Needed: a support that props a battery shelf on a cross rod and also carries a small guard plate ahead of the battery box. Two are used per drone, so 120 a year.

Datum is the rod's axis; the rod is a level carbon tube, 28 mm outside. The shelf's underside is 43 mm above it. The shelf is 2.5 mm thick, with a screw hole 13 mm aft of the axis and a slot 8.4 mm wide from 68 mm ahead to 8 mm aft. Above the shelf, the box's front plate stands 8.5 mm aft.

The guard's back is 30 mm ahead of the axis, with M3 holes 72 and 112 mm up. In a 3 g landing the shelf presses with about 150 N. The rod may not be drilled here.

Everything lies in one upright plane, so the part is a profile milled from 8 mm 6061 plate. That passes the shelf's slot with 0.2 mm a side and leaves 2.5 mm of metal on each side of an M3 thread.

An eye, 38 mm outside with a 28.15 mm bore, sits on the rod. It needs no clamp, because the shelf screw keeps it upright. 150 N on the bore's projected area, 28 x 8 mm, is under 1 MPa.

The nose rises through the slot to 125 mm. Its back starts 6 mm aft of the axis, 2.5 mm clear of the box, and slopes forward as it climbs. The front face has two M3 threads, 9 mm deep, for the guard. A low toe runs on to 66 mm ahead.

The model, in CadQuery:

```python
"""Front hanger. Its nose rises through the shelf and carries the guard."""

import math
import cadquery as cq

TUBE_PLAY = 0.15
LEAD_IN = 0.5
PITCH = {3: 0.5, 4: 0.7, 5: 0.8, 6: 1, 8: 1.25, 12: 0.75}
LEG_D = 28
SHELF_RISE = 43
HANGER_T = 8
HANGER_D = 38
HANGER_TOP = 26
HANGER_SCREW = 13
NOSE_FRONT = -66
NOSE_BACK = 6
NOSE_FACE = -30
NOSE_TOP = 125
GUARD_Z = 60
GUARD_SCREW_ZS = (72, 112)
HANGER_THREAD_L = 9


def outline(*corners):
    """A polygon; a corner (x, y, r) is rounded."""
    points = [c[:2] for c in corners]
    sketch = cq.Sketch().polygon([*points, points[0]])
    for c in corners:
        if len(c) > 2:
            corner = cq.selectors.NearestToPointSelector((c[0], c[1], 0))
            sketch = sketch.reset().vertices(corner).fillet(c[2])
    return sketch.reset()


def tapped(d, depth):
    """A blind thread down from z = 0, with its core hole and the drill's point."""
    core, floor = (d - PITCH[d]) / 2, -depth - 2 * PITCH[d]
    return (
        cq.Workplane("XZ")
        .polyline([
            (0, 0),
            (0, floor - core * math.tan(math.radians(20))),
            (core, floor),
            (core, -depth),
            (d / 2, -depth),
            (d / 2, 0),
        ])
        .close()
        .revolve(360, (0, 0), (0, 1))
    )


def facing(point, way):
    """The place at a point whose z axis runs that way."""
    return cq.Plane(point, (0, 0, 1), way).location


FRONT_HANGER_THREADS = [
    facing((HANGER_SCREW, SHELF_RISE, 0), (0, 1, 0)),
    *[facing((NOSE_FACE, z, 0), (-1, 0, 0)) for z in GUARD_SCREW_ZS],
]


def hanger(top, screws):
    """An eye on a cross rod that props the shelf. It lies flat: x runs aft and y up."""
    r = HANGER_D / 2
    bore = LEG_D + TUBE_PLAY
    base = cq.Workplane("XY", origin=(0, 0, -HANGER_T / 2))
    arm = base.placeSketch(
        outline((r, 0), (HANGER_TOP, SHELF_RISE - 12, 3), (HANGER_TOP, SHELF_RISE, 1), *top, (-r, 0))
    ).extrude(HANGER_T)
    part = (
        base.circle(r)
        .extrude(HANGER_T)
        .union(arm)
        .faces(">Z")
        .workplane(origin=(0, 0, HANGER_T / 2))
        .hole(bore)
        .edges("%CIRCLE")
        .filter(lambda e: math.isclose(e.radius(), bore / 2, abs_tol=1e-4))
        .chamfer(LEAD_IN)
    )
    thread = tapped(3, HANGER_THREAD_L).val()
    for screw in screws:
        part = part.cut(cq.Workplane(obj=thread.moved(screw)))
    return part


nose = [
    (NOSE_BACK, SHELF_RISE, 1.6),
    (NOSE_BACK, GUARD_Z, 10),
    (NOSE_FACE + 13, NOSE_TOP, 2),
    (NOSE_FACE, NOSE_TOP, 1),
    (NOSE_FACE, GUARD_Z - 5, 4.1),
    (NOSE_FRONT, SHELF_RISE + 6, 1),
    (NOSE_FRONT, SHELF_RISE - 5, 3),
    (-HANGER_TOP, SHELF_RISE - 20, 10),
]

result = hanger(nose, FRONT_HANGER_THREADS)
```
